This ring joins the wrist coupling of a forearm prosthesis to the plastic forearm shell, and passes on a pull of 883 N, 19 mm off the axis. Along the wrist axis, from the coupling's end face and positive toward the hand, the coupling's body is 39.9 mm across up to +19.8, where a 44.5 mm band begins; behind the face a 20 mm plug reaches to −12 with a 21 mm circuit board on its back, and both must draw out toward the hand with the coupling. Six M2.5 screws hold the coupling on a radius of 14.6 mm; midway between two of them, on a radius of 16.5 mm, a sprung pin with a 3.45 mm collar needs a pocket 5.6 mm deep. The shell's 44.3 mm bore runs from +6 to −10 and has three grooves, 2 mm wide and 0.4 mm deep, centred at +3, −1.5 and −6; a plastic collar of 43.9 mm bore grips the ring from +6 to +19. Sweat reaches it; 150 a year.

The ring is a cup turned from 7075-T6, 44 mm outside and 40 mm inside, so the coupling is centred over its whole body. It stops 0.2 mm short of the band, and the coupling therefore seats on the cup's floor.

That floor is 6.5 mm thick. It gives the six M2.5 screws a full thread and leaves 0.9 mm under the pin's pocket. Its middle is open to 23 mm, so that the 21 mm board passes when the coupling is drawn out.

Below the floor a short skirt lengthens the bond. In the shell, 16 mm of ring are glued: 883 N / (π × 44 × 16) = 0.4 MPa, and the offset adds up to 0.7. Three grooves, 2 mm wide and 0.6 mm deep, face those in the shell; both fill with adhesive and key the joint, so that it does not depend on adhesion alone. At the grooves the wall is still 1.4 mm. The outside is 0.1 mm larger than the collar's bore, which holds the collar without glue. Anodising protects against sweat.

The model, in build123d:

```python
"""Lamination ring. z runs along the wrist axis toward the hand; the coupling's end face lies at z = -28."""

import math
from build123d import *

BAND_END = -8.2
COUPLING_D = 40
COUPLING_END = -28
COUPLING_SCREW_R = 14.6
COUPLING_SCREWS = 6
DOG_R = 16.5
DOG_COLLAR_D = 3.5
DOG_COLLAR = 1
DOG_SPRING_FITTED = 4.6
RING_D, RING_TOP, RING_BORE, RING_FLOOR, RING_END = 44, BAND_END - 0.2, 23, -34.5, -38
UP = (Align.CENTER, Align.CENTER, Align.MIN)
CUT = Mode.SUBTRACT
Z = Vector(0, 0, 1)


def facing(origin, z_dir, x_dir=None):
    return Location(Plane(origin, x_dir=x_dir, z_dir=z_dir))


def polar(radius, degrees):
    return radius * math.cos(math.radians(degrees)), radius * math.sin(math.radians(degrees))


def boss(start, way, d, length, mode=Mode.ADD, at=Location()):
    with Locations(at * facing(start, way)):
        Cylinder(d / 2, length, align=UP, mode=mode)


def bore(start, way, d, depth, at=Location()):
    boss(start, way, d, depth, CUT, at)


def turned(profile, mode=Mode.ADD):
    """Revolves (diameter, z) corners about z."""
    revolve(Face(Wire.make_polygon([(d / 2, 0, z) for d, z in profile])), Axis.Z, mode=mode)


def groove(outer, inner, z, w):
    extrude(Face(Wire.make_circle(outer / 2), [Wire.make_circle(inner / 2)]).moved(Pos(0, 0, z)), amount=w, dir=Z, mode=CUT)


COUPLING_HOLES = [polar(COUPLING_SCREW_R, (k + 0.5) * 360 / COUPLING_SCREWS) for k in range(COUPLING_SCREWS)]
RING_INSIDE = [(COUPLING_D + 1.4, RING_TOP), (COUPLING_D, RING_TOP - 0.7), (COUPLING_D, COUPLING_END), (RING_BORE, COUPLING_END)]
RING_SKIRT = [(COUPLING_D, RING_END), (COUPLING_D, RING_FLOOR), (RING_BORE, RING_FLOOR)]
DOG_SPRING_TOP = COUPLING_END - DOG_COLLAR
DOG_FLOOR = DOG_SPRING_TOP - DOG_SPRING_FITTED
RING_GROOVES = (-26, -30.5, -35)  # with their mates in the shell they key the bond

with BuildPart() as lamination:
    turned([(RING_D - 1, RING_END), (RING_D, RING_END + 1), (RING_D, RING_TOP), *RING_INSIDE, *RING_SKIRT[::-1]])
    for z in RING_GROOVES:
        groove(RING_D + 1, RING_D - 1.2, z, 2)
    with Locations(*COUPLING_HOLES):
        Hole(1.25)
    bore((-DOG_R, 0, DOG_FLOOR), Z, DOG_COLLAR_D, COUPLING_END - DOG_FLOOR)

result = lamination.part
```
